This housing joins a robot's bend and twist axes, which cross at right angles; their crossing is the datum. It swings ±150° in a fork slot 100 mm wide and 104 mm deep behind the datum.

Along the bend axis: on one side a reducer output, 62 mm across, its face at 44 mm, eight M4 threads on a 46 mm circle. The reducer's fixed case, 74 mm across, stands 2 mm into the slot round it, to 48 mm. A cable liner passes through it, 18.5 mm, with a rim 34.4 × 3.9 mm on that face. On the other side a trunnion, 54 mm spigot, flange at 47 mm, six M3 on a 61 mm circle.

Along the twist axis: a reducer, body 74 mm, flange 95 mm seated at 65 mm, 25.5 mm deep behind it, twelve M3 on an 84 mm circle. Mitre gears inside need 50 mm.

Peak moment is 96 N m, with a 24 kg tool. It holds grease. Yearly need: 40.

Everything here hangs on two crossing axes, so the body is a solid block with bores. A356 sand casting gives the rounded outside cheaply at 40 a year; three sides are milled.

It is 94 mm wide, 3 mm clear of the slot on each side and 1 mm clear of the bend reducer's case, with a 52 mm radius at the back. A 54 mm bore enters from the trunnion's side and stops 7 mm short of the reducer's output face. The eight M4 screws go in through it: their heads span 53 mm, so they just pass. The output sits in a 62 mm seat, 3 mm deep, with a 35 × 4 mm pocket for the liner's rim and a 19 mm hole behind.

The nose has a 74 mm seat, 26.5 mm deep, then a 52 mm bore for the gears. Bore and output seat carry one axis, so the second set-up is clocked in on the finished bore, to 0.03 mm. An M8 plug at the back takes the grease.

The model, in CadQuery:

```python
"""Wrist body."""

import cadquery as cq

PITCH = {3: 0.5}
CLEARANCE = {4: 4.5}
EDGE = 0.5

WIDE, BACK, NOSE, OUTPUT, WALL = 94, 52, 65, 44, 37
BORE, GEARS, SEAT = 54, 52, 26.5
REDUCER_BODY, REDUCER_OUTPUT = 74, 62
CABLE = 18.5 + 0.5
LINER_RIM = (35, 4)


def across(level):
    """The workplane at that y, with x and z as its coordinates; it looks along -y."""
    return cq.Workplane("XZ", origin=(0, level, 0))


def along(level):
    """The workplane at that x, with y and z as its coordinates; it looks along +x."""
    return cq.Workplane("YZ", origin=(level, 0, 0))


# casting
envelope = (
    cq.Workplane("XY")
    .polyline([(-60, 0), (-60, 80), (22, 80), (NOSE - 10, WIDE / 2 + 2), (NOSE, WIDE / 2 + 2), (NOSE, 0)])
    .close()
    .revolve(360, (0, 0), (1, 0))
)
casting = (
    cq.Workplane("XZ")
    .moveTo(0, -BACK)
    .lineTo(20, -52)
    .lineTo(NOSE, -47)
    .lineTo(NOSE, 47)
    .lineTo(20, 52)
    .lineTo(0, BACK)
    .threePointArc((-BACK, 0), (0, -BACK))
    .close()
    .extrude(WIDE / 2, both=True)
    .edges("|Y")
    .filter(lambda e: abs(e.Center().x - 20) < 0.1)
    .fillet(150)
    .intersect(envelope)
)

# large bores that centre something; their mouths have lead-in chamfers
smallest = cq.selectors.RadiusNthSelector(0)
piece = (
    casting
    .copyWorkplane(across(WIDE / 2)).circle(BORE / 2).cutBlind(WIDE / 2 + WALL)
    .faces(">Y").edges("%CIRCLE").edges(smallest).chamfer(EDGE)
    .copyWorkplane(across(-WIDE / 2)).circle(REDUCER_OUTPUT / 2).cutBlind(-(WIDE / 2 - OUTPUT))
    .faces("<Y").edges("%CIRCLE").edges(smallest).chamfer(EDGE)
    .copyWorkplane(along(NOSE)).circle(REDUCER_BODY / 2).cutBlind(-SEAT)
    .faces(">X").edges("%CIRCLE").edges(smallest).chamfer(EDGE)
)

# gear chamber, cable way, liner rim and grease hole
piece = (
    piece
    .copyWorkplane(along(NOSE - SEAT)).circle(GEARS / 2).cutBlind(-(NOSE - SEAT))
    .copyWorkplane(across(-WALL)).circle(CABLE / 2).cutBlind(WIDE / 2 - WALL)
    .copyWorkplane(across(-OUTPUT)).circle(LINER_RIM[0] / 2).cutBlind(-LINER_RIM[1])
    .copyWorkplane(along(-BACK)).moveTo(18, 6).circle(8 / 2).cutBlind(BACK - BORE / 2 + 3)
)

# screws of the reducer's output
piece = (
    piece
    .copyWorkplane(across(-WALL))
    .polarArray(46 / 2, 180 / 8, 360, 8)
    .circle(CLEARANCE[4] / 2)
    .cutBlind(OUTPUT - WALL)
)

# A blind thread has three pitches of core hole under it.
for d, depth in [(3, 9), (3 - PITCH[3], 9 + 3 * PITCH[3])]:
    piece = (
        piece
        .copyWorkplane(across(WIDE / 2)).polarArray(61 / 2, 30, 360, 6).circle(d / 2).cutBlind(depth)
        .copyWorkplane(along(NOSE)).polarArray(84 / 2, 0, 360, 12).circle(d / 2).cutBlind(-depth)
    )

result = piece
```
